Coils of 34 turns of 0.8 mm wire are wound round the twelve 5.2 mm teeth of a servo stator, and at each end of the stack this part carries them over the iron. Radii are from the motor's axis. The slots end at 36.2 mm and are lined with 0.25 mm film, which stands 2.5 mm out of the stack. An earthed bearing hub reaches radius 24.2, and coils must stay about 3 mm from it; the shield's wall is at 37.5. Later a wedge slides into each slot: a strip 6 mm wide between radii 25.25 and 26.05, with a 1 mm fin out to 34.9. On the rear end a connection ring sits on top and needs notches for keys 2.9 mm wide and 1.3 mm high. There are 9 mm of axial room beyond the stack. The drive is 480 V, the winding is hot, and 20,000 pieces are needed a year.

One moulding in flame-retardant, glass-filled polyamide does the work of twelve separate tooth caps, and the same piece serves both ends.

A bar 5.7 mm wide covers each tooth's end, as wide as tooth and liners together, so the wire runs straight from slot to head. Its edges are rounded to 1.2 mm for the wire. Under it a hollow foot 2.5 mm high stands on the tooth between two liners; its 1.1 mm walls avoid a thick lump.

Inside, cheeks 1 mm thick start at radius 26.1. They stop the coil at 27.1, about 3 mm from the hub, and the wedge's strip passes beneath them. They are 11.2 mm wide, which leaves gaps for the fins. Outside, a wall up to radius 36.8 holds the coils in.

Tongues 4 mm long reach into the slots, centre the part and press the liners outward. All twelve slot positions have a 3 mm notch in the wall, so the connection ring's keys always find one.

The part in CadQuery (millimetres):

```python
"""End insulator. z = 0 lies at the liners' ends, 2.5 beyond the stack, and z points away from the stack."""

import cadquery as cq

SLOTS = 12
TOOTH_W = 5.2
SLOT_PITCH = 360 / SLOTS
SLOT_FLOOR = 36.2
LINER_T = 0.25
LINER_OUT = 2.5
INSULATOR_T, INSULATOR_H, INSULATOR_R = 1.2, 6, (35, 35.7, 36.8)  # ring's bore, wall's bore, outside
CAP_H, CAP_R = 1.5, 1.2  # the bar that covers a tooth's end
FOOT_W, FOOT_WALL = TOOTH_W - 0.1, 1.1  # a hollow foot under each bar stands on the tooth, between two liners
CHEEK_AT, CHEEK_T, CHEEK_W = 26.1, 1, 11.2  # keeps the coil 3 from the bearing's hub, and lets the wedges pass
TONGUE_W, TONGUE_L = 5, 4
KEY_W, KEY_H = 3, 1.5  # notches in the wall take the link ring's keys
COIL_INSIDE = TOOTH_W + 2 * LINER_T

ring, wall, outside = INSULATOR_R
half_section = (
    cq.Sketch()
    .polygon([
        (ring, 0),
        (outside, 0),
        (outside - 0.1, INSULATOR_H),
        (wall + 0.1, INSULATOR_H),
        (wall, INSULATOR_T),
        (ring + 0.05, INSULATOR_T),
        (ring, 0),
    ])
    .vertices(cq.selectors.NearestToPointSelector((wall, INSULATOR_T, 0)))
    .fillet(0.35)
)
insulator = cq.Workplane("XZ").placeSketch(half_section).revolve(360, (0, 0, 0), (0, 1, 0))

cap_outline = (
    cq.Sketch()
    .polygon([
        (-COIL_INSIDE / 2, 0),
        (COIL_INSIDE / 2, 0),
        (COIL_INSIDE / 2 - 0.03, CAP_H),
        (0.03 - COIL_INSIDE / 2, CAP_H),
        (-COIL_INSIDE / 2, 0),
    ])
    .vertices(">Y")
    .fillet(CAP_R)
)
cap = (
    cq.Workplane("YZ")
    .workplane(offset=CHEEK_AT + CHEEK_T / 2)
    .placeSketch(cap_outline)
    .extrude(wall - CHEEK_AT - CHEEK_T / 2 + 0.3)
)
for i in range(SLOTS):
    insulator = insulator.union(cap.rotate((0, 0, 0), (0, 0, 1), (i + 0.5) * SLOT_PITCH))

cheeks = (
    cq.Workplane("XY")
    .polarArray(CHEEK_AT + CHEEK_T / 2, SLOT_PITCH / 2, 360, SLOTS)
    .rect(CHEEK_T, CHEEK_W)
    .extrude(INSULATOR_H, taper=0.6)
)
# a tongue in each slot centres the insulator and holds the liner
tongues = (
    cq.Workplane("XY")
    .polarArray((ring + SLOT_FLOOR - LINER_T) / 2, 0, 360, SLOTS)
    .rect(SLOT_FLOOR - LINER_T - ring, TONGUE_W)
    .extrude(-TONGUE_L, taper=1)
)


def feet(inset, draft):
    outline = (
        cq.Sketch()
        .rect(wall - CHEEK_AT - CHEEK_T / 2 - 2 * inset, FOOT_W - 2 * inset)
        .vertices()
        .fillet(0.5)
    )
    return (
        cq.Workplane("XY")
        .polarArray((CHEEK_AT + CHEEK_T / 2 + wall) / 2, SLOT_PITCH / 2, 360, SLOTS)
        .placeSketch(outline)
        .extrude(-LINER_OUT, taper=draft)
    )


keys = (
    cq.Workplane("XY", origin=(0, 0, INSULATOR_H - KEY_H))
    .polarArray(wall, 0, 360, SLOTS)
    .rect(4, KEY_W)
    .extrude(KEY_H, taper=-2)
)

result = (
    insulator
    .union(cheeks)
    .union(tongues)
    .union(feet(0, 1))
    .cut(feet(FOOT_WALL, -1))
    .cut(keys)
)
```
